- Closes the open lower end of a panel-cleaning robot's long hood, and carries that end on the frame.
- Datum: the frame tubes' top faces, the machine's centre line, and the hood's end.
- Below: two tubes 20 mm wide, 125 mm either side of the centre line. They are closed, so they can be reached only from above.
- Above: the hood's inside, flat at a height of 42.5 mm between corners 269 mm apart, which are rounded by 8 mm, then falling at 50 degrees on both sides.
- Four M4 screws come down through the hood, 14 mm from its end, at 25 and 75 mm either side of the centre. Nobody can hold a nut once the hood is on.
- Load: half of a 3.6 kg hood, and a person leaning on it with 150 N.
- Outdoors, in sun and blown dust. 300 a year.

The part has to be a wall and a bracket at once, so I fold one 1.5 mm sheet into a channel. The web closes the opening, but for slits round its edge. A 24 mm flange at the bottom lies on the tubes, and one at the top lies under the hood. Laser and two bends need no tooling of their own.

The web follows the hood's 50 degree sides and stays about 1.3 mm off them, so paint and folding errors don't make it bind. It is wider than both flanges, and starts 4 mm away from their outer faces to keep clear of the bends. That leaves slits 4 mm high, about 41 mm long at each end of the top flange and 25 mm at each end of the foot. Some dust will blow through them, but the hood is open underneath anyway.

The foot is 280 mm wide and reaches past both tubes, with one 4.2 mm hole over each for a blind rivet. The top flange has four 5.4 mm holes for clinch nuts, which hold the hood screws' threads. Leaning with 150 N on the top flange, 12 mm from the web, bends its 190 mm width to about 25 MPa. Aluminium 5052 folds well and can stay bare outdoors.

The model, in OpenSCAD:

```openscad
// Bow. Closes the hood's lower end and carries it on the spines, which are the two frame tubes.
//
// x runs from the hood's end into the hood. Heights count from the glass of the panels that are cleaned: the tubes' top faces lie at 152.5.

$fn = 96;
eps = 0.01;

SHEET = 1.5;
BEND_R = 1.5;
DECK = 154;  // top of the cover next to the hood, whose sheet lies on the same tubes
HOOD_T = 1;
HOOD_TOP = 196;
HOOD_FLAT = 270;
HOOD_SLOPE = 50;
BAND_W = 28;
BAND_SCREW_YS = [-75, -25, 25, 75];
BOW_FLANGE = 24;
BOW_TOP_W = 190;
BOW_FOOT_W = 280;
SPINE_Y = 125;
SPINE_TOP = DECK - SHEET;
RIVET_HOLE = 4.2;
CLINCH_HOLE = 5.4;
SIDES = [-1, 1];

top = HOOD_TOP - HOOD_T;
bend = SHEET + BEND_R;
low = SPINE_TOP + bend + 1;
high = top - bend - 1;

function edge(z) = HOOD_FLAT / 2 + (HOOD_TOP - z) / tan(HOOD_SLOPE) - bend;

// The whole outline from its right half, which runs upward.
function mirrored(half) =
    concat(half, [for (i = [len(half) - 1 : -1 : 0]) [-half[i][0], half[i][1]]]);

// Rectangle from the origin with its corner there rounded.
module rounded(w, h, r) {
    polygon(concat(
        [for (i = [0 : 24]) let (a = 180 + 90 * i / 24) [r + r * cos(a), r + r * sin(a)]],
        [[w, 0], [w, h], [0, h]]
    ));
}

// Folded strip along y: a flange along x and a leg that rises from the bend.
module folded(flange, leg, width) {
    rotate([90, 0, 0])
        linear_extrude(width, center = true)
            difference() {
                rounded(flange, leg, bend);
                translate([SHEET, SHEET]) rounded(flange, leg, BEND_R);
            }
}

// Hole through a flange whose upper face lies at z = 0.
module hole(d) {
    translate([0, 0, -SHEET - eps]) cylinder(d = d, h = SHEET + 2 * eps);
}

module bow() {
    difference() {
        union() {
            rotate([90, 0, 90])
                linear_extrude(SHEET)
                    polygon(mirrored([[edge(low), low], [edge(high), high]]));
            translate([0, 0, SPINE_TOP])
                folded(BOW_FLANGE, low - SPINE_TOP + eps, BOW_FOOT_W);
            translate([0, 0, top])
                mirror([0, 0, 1])
                    folded(BOW_FLANGE, top - high + eps, BOW_TOP_W);
        }
        for (y = BAND_SCREW_YS)
            translate([BAND_W / 2, y, top]) hole(CLINCH_HOLE);
        for (side = SIDES)
            translate([BAND_W / 2, side * SPINE_Y, SPINE_TOP + SHEET]) hole(RIVET_HOLE);
    }
}

bow();
```
